A robot's vertical shaft needs a stop near its tool end. When the shaft rises too far, the stop meets a urethane ring, Ø26 inside and Ø32 outside, that hangs round the shaft. The shaft is Ø25 h7, hardened and smooth, and can't be drilled or grooved here. With z = 0 at the tool end, the stop's upper face belongs at z = 43. The lowest 30 mm must stay free for grippers. If the ring is crushed, the stop enters a Ø46 opening in the cover above.

Overruns are slow, but the drive may then push with up to 900 N. The stop has to be set by hand at assembly and come off with a hex key. One per robot, 1,000 a year.

The shaft allows only friction, so this is a slit clamp collar, turned from C45: bore 25 mm, outside 44 mm, 12 mm high. That leaves 31 mm of shaft for the gripper and 1 mm all round in the cover's opening. Its flat top is wider than the urethane ring.

A 1.5 mm slit cuts one side, and an M4 screw crosses it 16.8 mm from the centre. The head sinks into an open pocket, with its seat 4.5 mm from the slit's middle, so it stays inside the outline.

At 5 kN of screw force the far side acts as a hinge and roughly doubles the pressure on the shaft. Two halves × 10 kN × 0.1 friction give 2 kN of grip, over twice the 900 N. The outer edges have 0.6 mm chamfers, the bore 0.3 mm.

CAD program (build123d, mm):

```python
"""Shaft collar. Here z = 0 is its lower face, which sits 31 mm above the shaft's tool end."""

import math
from dataclasses import dataclass
from build123d import *

EDGE_BREAK = 0.4  # on cut edges that a hand meets
SHAFT_R = 12.5
COLLAR_R = 22
COLLAR_H = 12
PITCH = {3: 0.5, 4: 0.7, 5: 0.8, 6: 1, 8: 1.25, 10: 1.5}
CLEAR = {3: 3.4, 4: 4.5, 5: 5.5, 6: 6.6, 8: 9, 10: 11}
HEAD = {3: 5.5, 4: 7, 5: 8.5, 6: 10, 8: 13, 10: 16}
DOWN = (Align.CENTER, Align.CENTER, Align.MAX)


@dataclass(frozen=True)
class Holes:
    """A pattern of holes. Each place lies in the mouth, with its z pointing out of the metal."""

    places: list
    d: float
    depth: float
    kind: str = "drill"  # or "tap", "ream"
    through: bool = True
    counterbore: tuple = ()
    broken: bool = False  # the mouth lies open to the hand

    @property
    def mouth(self):
        """The diameter to which a broken mouth is countersunk."""
        return (self.counterbore[0] if self.counterbore else self.d) + 2 * EDGE_BREAK

    @property
    def pilot(self):
        """Diameter and full depth of the drilled hole."""
        if self.kind == "tap":
            return round(self.d - PITCH[self.d] + 0.02, 1), self.depth + (0 if self.through else 1.6 * PITCH[self.d])
        if self.kind == "ream":
            return self.d - 0.2, self.depth + (0 if self.through else 1)
        return self.d, self.depth

    @property
    def seats(self):
        """Where the screws' heads bear."""
        return [p * Pos(0, 0, -self.counterbore[1]) for p in self.places] if self.counterbore else self.places


def tapped(places, size, depth, through=False, broken=False):
    return Holes(places, size, depth, "tap", through, broken=broken)


def clearance(places, size, depth, sunk=0, broken=False):
    return Holes(places, CLEAR[size], depth, counterbore=(HEAD[size] + 1, sunk) if sunk else (), broken=broken)


def cut_holes(*patterns):
    for holes in patterns:
        steps = {(holes.d, holes.depth), holes.pilot, holes.counterbore} - {()}
        with Locations(*holes.places):
            for d, depth in sorted(steps, reverse=True):
                Cylinder(d / 2, depth, align=DOWN, mode=Mode.SUBTRACT)
            if holes.broken:
                Cone(holes.mouth / 2 - 1, holes.mouth / 2, 1, align=DOWN, mode=Mode.SUBTRACT)


def chamfered(profile):
    """The corners (r, z) of a turned profile; a third number breaks that corner."""
    points = []
    for before, point, after in zip([profile[-1], *profile], profile, [*profile[1:], profile[0]]):
        if len(point) == 2:
            points.append(point)
            continue
        for other in (before, after):
            share = point[2] / math.dist(point[:2], other[:2])
            points.append(tuple(a + (b - a) * share for a, b in zip(point[:2], other[:2])))
    return points


def half_section(profile):
    with BuildSketch(Plane.XZ) as section:
        with BuildLine():
            Polyline(*chamfered(profile), close=True)
        make_face()
    return section.sketch


COLLAR_PROFILE = [(SHAFT_R, 0, 0.3), (COLLAR_R, 0, 0.6), (COLLAR_R, COLLAR_H, 0.6), (SHAFT_R, COLLAR_H, 0.3)]
COLLAR_SLIT, COLLAR_SCREW_X, COLLAR_SEAT = 1.5, 16.8, 4.5
COLLAR_SCREW = Pos(COLLAR_SCREW_X, -COLLAR_SEAT, COLLAR_H / 2) * Rot(90, 0, 0)
COLLAR_HOLES = [clearance([COLLAR_SCREW * Pos(0, 0, 14)], 4, 14 + COLLAR_SEAT, sunk=14), tapped([COLLAR_SCREW * Pos(0, 0, -COLLAR_SEAT)], 4, 17, True)]
profile = COLLAR_PROFILE

with BuildPart() as collar:
    revolve(half_section(profile), Axis.Z)
    Box(COLLAR_R + 1, COLLAR_SLIT, COLLAR_H, align=(Align.MIN, Align.CENTER, Align.MIN), mode=Mode.SUBTRACT)
    with Locations(COLLAR_SCREW):
        Box(COLLAR_R, COLLAR_HOLES[0].counterbore[0], COLLAR_R, align=(Align.MIN, Align.CENTER, Align.MIN), mode=Mode.SUBTRACT)
    cut_holes(*COLLAR_HOLES)

result = collar.part
```
